- Job: guide one edge of a sliding battery and cargo tray in a small unmanned helicopter.
- Datum: the craft's centre plane, and the top of three cross bars, z = 0.
- Side plate: inner face 30 mm from the centre plane, 1.5 mm thick; it may be drilled.
- Bars: 16 mm wide, 10 mm deep, at 112 mm spacing. The space between and beyond them is free.
- Tray: 1.5 mm sheet, its edge 28.55 mm from the centre plane and its underside at z = 1.3 mm. It slides in lengthwise, by feel.
- Straps 1 mm thick pass under the tray and reach 26 mm from the centre plane.
- Guided length: about 290 mm, centred on the middle bar.
- Load: 28 N, up or down, in a 3 g turn.
- Dust and grit; -10 to 40 °C.
- 200 a year; one shape should serve both sides.

The tray needs a long, thin channel with fixing points that fit between the bars. Printing PA12 makes both in one piece without a tool, and nylon slides well on aluminium.

The slot is 1.75 mm high, which leaves 0.25 mm over the sheet. A 1.2 mm back wall leaves the same play at the side. The lower lip is 1.3 mm thick, so the 1 mm straps pass between tray and bars. The lips end 27 mm from the centre plane, clear of the straps, and still hold 1.55 mm of the tray's edge.

Over the last 4 mm at each end the slot opens by 0.5 mm above and below, so the tray finds its way in. Six bosses, 8 mm square and 9 mm deep, hang between the bars and beyond the outer ones, with 2.2 mm pilot holes for tapping screws through the plate. The rail is symmetrical end to end, so it fits either side when turned round.

The part in build123d (millimetres):

```python
"""Tray rail. Lies on the foot bars at z = 0, against a side plate at y = FRAME_Y; the lips are flared at both ends."""

from build123d import *

PILOT = 2.2
FRAME_Y = 30
PLATE_T = 1.5
RAIL_HALF = 145
RAIL_LIP = (3, 1.3)
RAIL_WALL = 1.2
RAIL_PLAY = 0.25
RAIL_BOSS = (8, 9)
RAIL_SCREW_X = (-135, -90, -30, 30, 90, 135)


def outline(corners, plane=Plane.XY):
    """A sketch through corners (u, v) or (u, v, radius)."""
    if sum(a[0] * b[1] - b[0] * a[1] for a, b in zip(corners, corners[1:] + corners[:1])) < 0:
        corners = corners[::-1]
    with BuildSketch(plane) as sketch:
        Polygon(*[c[:2] for c in corners], align=None)
        for u, v, *radius in corners:
            if radius and radius[0]:
                fillet(sketch.vertices().sort_by_distance((u, v, 0))[0], radius[0])
    return sketch.sketch


def window(u0, v0, u1, v1, radius=0, plane=Plane.XY):
    return outline([(u0, v0, radius), (u1, v0, radius), (u1, v1, radius), (u0, v1, radius)], plane)


def on(origin, z_dir=(0, 0, 1), x_dir=None):
    """The place whose z axis points that way."""
    return Plane(origin, x_dir=x_dir, z_dir=z_dir).location


def sink(places, corners):
    """Takes a round hole of that half section out of the piece at each place; the place's z axis points out of the face."""
    cutter = Solid.revolve(Face(Wire.make_polygon([(r, 0, z) for r, z in corners])), 360, Axis.Z)
    add([cutter.moved(place) for place in places], mode=Mode.SUBTRACT)


def drilled(places, d, depth, lead=0.0):
    sink(places, [(0, 0), (d / 2 + lead, 0), *([(d / 2, -lead)] if lead else []), (d / 2, -depth), (0, -depth)])


(reach, lip), (boss, depth) = RAIL_LIP, RAIL_BOSS
roof = lip + PLATE_T + RAIL_PLAY
with BuildPart() as piece:
    extrude(window(FRAME_Y - reach, 0, FRAME_Y, roof + lip, 0, Plane.YZ), RAIL_HALF, both=True)
    mouth = [(RAIL_HALF, lip - 0.5), (RAIL_HALF - 4, lip)]
    side = [*mouth[::-1], (RAIL_HALF, roof + 0.5), (RAIL_HALF - 4, roof)]
    extrude(outline(side + [(-x, z) for x, z in side[::-1]], Plane.XZ), RAIL_WALL - FRAME_Y, mode=Mode.SUBTRACT)
    for x in RAIL_SCREW_X:
        extrude(window(x - boss / 2, FRAME_Y - depth, x + boss / 2, FRAME_Y), -boss)
    drilled([on((x, FRAME_Y, -boss / 2), (0, 1, 0)) for x in RAIL_SCREW_X], PILOT, depth)

result = piece.part
```
